A small box on top of each torch lifter holds its motor and circuit board. Design its rear wall.

Measure from the middle of the wall's lower edge. It stands on a 12 mm base plate and is held from below by two countersunk M4 screws at 40 mm each side of the middle. A bent stainless cover slides over it: 113 mm wide inside, 138.5 mm high above the base, with 1.5 mm inside corners. A control cable enters through an M16 × 1.5 gland, 50 mm up in the middle. On one of the two lifters an M6 clip, 36 mm to the side and 95 mm up, holds the plasma lead 18 mm above its screw. The lead tows a cable festoon and can pull with 100 N. Both lifters use the same wall. Dust must stay out. 400 a year.

The wall must hold threads in its face and in its lower edge, so thin sheet will not do. I cut it by laser from 8 mm 6061 plate, then drill, tap and anodise it black.

At 112.6 × 138.3 mm it leaves 0.2 mm to the cover on each side and above: loose enough to slide on, but not close enough against dust, as fine cutting dust passes 0.2 mm. Once the cover is on, I close this joint from outside with a bead of silicone. It must be a neutral one, as the acid from the common kind would attack the circuit board. Whoever takes the cover off cuts the bead, and lays a new one afterwards. The 2 mm upper corners clear the cover's bends.

A 100 N pull straight out at the lead, 113 mm up, makes 11.3 N m at the base. The plate sees 9 MPa. The two M4 screws sit 4 mm from the edge it would tip over, and the clip is almost above one of them. That one takes up to 2.7 kN, which it bears. Their threads are 9.5 mm deep.

The gland screws into the M16 × 1.5 thread, so it needs no nut inside. The clip's M6 thread uses the full 8 mm. It is there in both walls, so there is only one part to stock. On the lifter without a clip an open hole would let dust in to the circuit board, so I close it there with an M6 × 8 set screw and thread lock. The screw is as long as the wall is thick, and ends flush on both sides.

The model, in CadQuery:

```python
"""Head back."""

import cadquery as cq

PITCH = {3: 0.5, 4: 0.7, 5: 0.8, 6: 1, 8: 1.25, 10: 1.5, 12: 1.75, 16: 2}
CORE = {3: 2.5, 4: 3.3, 5: 4.2, 6: 5, 8: 6.8, 10: 8.5, 12: 10.2, 16: 14}


def both(v, middle=0):
    return (middle - v, middle + v)


BODY_W = 116
HEAD_H = 152
HEAD_BASE_T = 12
HEAD_END_T = 8
HEAD_T = 1.5
HEAD_W = BODY_W - 2 * HEAD_T - 0.4
HEAD_END_H = HEAD_H - HEAD_BASE_T - HEAD_T - 0.2
HEAD_END_X = both(40)
CLIP_AT = (36, 95)  # x, z


def blind_tap(d, depth):
    """A thread of that depth, drilled three pitches deeper."""
    core, floor = CORE[d] / 2, depth + 3 * PITCH[d]
    return (
        cq.Workplane("XZ")
        .polyline([(0, 0), (d / 2, 0), (d / 2, depth), (core, depth), (core, floor), (0, floor + 0.6 * core)])
        .close()
        .revolve(360, (0, 0), (0, 1))
    )


def head_end():
    end = (
        cq.Workplane("XY")
        .box(HEAD_W, HEAD_END_T, HEAD_END_H, centered=(True, True, False))
        .edges("|Y and >Z")
        .fillet(2)
    )
    for x in HEAD_END_X:
        end = end.cut(blind_tap(4, 9.5).translate((x, 0, 0)))
    return end


back = (
    head_end()  # silicone closes the joint with the cover
    .faces("<Y")
    .workplane(origin=(0, 0, 0))
    .pushPoints([(0, 50)])
    .hole(16)  # M16 x 1.5 for the gland
    .pushPoints([CLIP_AT])
    .hole(6)  # M6 for the clip, or for the set screw that closes it
)

result = back
```
